Design the piece that closes a motor slot after winding, so that the wires can neither spring out through the mouth nor touch the tooth tips. The slot points outward. Its sides are already covered by a 0.25 mm insulating liner that ends at the tooth tips, 49 mm from the core's axis. Between the liner's legs the slot is 6.4 mm wide there and 5.4 mm at 45 mm. The mouth between the tips is 2.5 mm wide. The core is 40 mm long, and the liner stands 3 mm out at each end. The piece slides in endways over the wires, at 400 V mains and up to 150 °C, where the winding's thermal switch opens, and is varnished in place. A motor has 24 slots, so 480,000 pieces are needed a year.

A flat strip would close the mouth, but its edge would leave only the strip's own thickness between a wire and the tooth tip. So the wedge is a shallow U. Its legs reach 4 mm down inside the liner, and a path round their edges from wire to iron has to run those 4 mm along the film.

It is die-cut from aramid paper and folded hot, with an inside radius of 0.8 mm at the corners. At 0.35 mm the paper is stiff enough to slide in endways and to bridge the 2.5 mm mouth. The wires press it outward against the tooth tips, so it needs no fastening before the varnish.

Its length of 46 mm matches the liner's, so the lap continues past both ends of the core.

The part in CadQuery (millimetres):

```python
"""Slot wedge. A U-shaped cap under the tooth tips; its legs lap the liner's from inside, so that wire to iron is 4 mm along the film."""

from math import cos, radians, tan
import cadquery as cq

CORE_Z = 56
CORE_L = 40
SLOTS = 24
SLOT_ROOT = 35
SLOT_R = 1.6
SLOT_TOP = 49
LINER_T, LINER_OUT = 0.25, 3
WEDGE_T, WEDGE_LEG, WEDGE_R = 0.35, 4, 0.8


def slot_shape(inset, top, corner_r):
    """A stator slot between parallel teeth, less inset, from the ends of the wedge's legs out to x = top."""
    half, r = radians(180 / SLOTS), SLOT_R - inset
    bottom = SLOT_TOP - WEDGE_LEG
    narrow = r / cos(half) + (bottom - SLOT_ROOT) * tan(half)
    wide = r / cos(half) + (top - SLOT_ROOT) * tan(half)
    return (
        cq.Workplane("XY")
        .workplane(offset=CORE_Z - LINER_OUT)
        .polyline([(bottom, narrow), (top, wide), (top, -wide), (bottom, -narrow)])
        .close()
        .extrude(CORE_L + 2 * LINER_OUT)
        .edges("|Z and >X")
        .fillet(corner_r)
    )


outside = slot_shape(LINER_T, SLOT_TOP, WEDGE_R + WEDGE_T)
inside = slot_shape(LINER_T + WEDGE_T, SLOT_TOP - WEDGE_T, WEDGE_R)

result = outside.cut(inside)
```
